Design the plate that closes the underside of a cart's long box beam; 120 are needed a year. From the plate's centre, with x along the beam, two 8 mm webs stand on it with outer faces at y ±100 and lower edges 2,300 long. With a 10 mm deck as its top, the beam is 252 deep and sees 15 kN m. At x -975 a caster's swivel housing, 134 in diameter, passes up into the beam; its own pad underneath takes the wheel load. A battery tray hangs from four M12 bolts at x ±70 and ±210, y -59, with 2.4 kN in all, and a cabinet or charger from four M8 bolts at x ±50 and ±150, y 46. Nobody can reach inside the finished beam.

Nuts can't be held inside a closed beam, so the plate itself must carry the threads. That sets its thickness: 12 mm gives the M12 bolts a full diameter of thread. Bending asks for less. 15 kN m over about 241 mm between the flanges' middles is 62 kN, and on (200 - 12) x 12 mm at a tapped hole that makes 28 MPa.

I laser cut it from S355 as a plain 2,300 x 200 rectangle, flush with the webs' outer faces. The eight holes are drilled and tapped while the plate is still flat and easy to hold.

The housing's hole is 150 mm, 8 mm clear all round. It leaves 25 mm of plate at each side, and the pad bridges it underneath. The hole pattern isn't symmetrical across the plate, but turning the plate over gives the opposite hand, so one piece serves both beams.

The model, in FreeCAD:

```python
"""Beam flange."""

import FreeCAD as App
import Part
from FreeCAD import Vector

plate_t = 12
beam_w = 200
flange_l = 2300
drive_y = 845
seat_off = 105  # from the middle of the cart's drive wheel, at drive_y, to each of its bearings
beam_out = drive_y - seat_off - plate_t / 2
beam_y = beam_out - beam_w / 2
swivel_x = -975
pad_hole = 150
tray_bolts, tray_bolt_y = (-210, -70, 70, 210), 575
bracket_bolts = (-150, -50, 50, 150)
bracket_y = 680
flange_taps = [(x, tray_bolt_y - beam_y, 12) for x in tray_bolts] + [(x, bracket_y - beam_y, 8) for x in bracket_bolts]

flange = Part.makeBox(flange_l, beam_w, plate_t, Vector(-flange_l / 2, -beam_w / 2, -plate_t / 2))
for x, y, d in [(swivel_x, 0, pad_hole)] + flange_taps:
    flange = flange.cut(Part.makeCylinder(d / 2, plate_t + 2, Vector(x, y, -plate_t / 2 - 1)))

result = flange
Part.show(result)
```
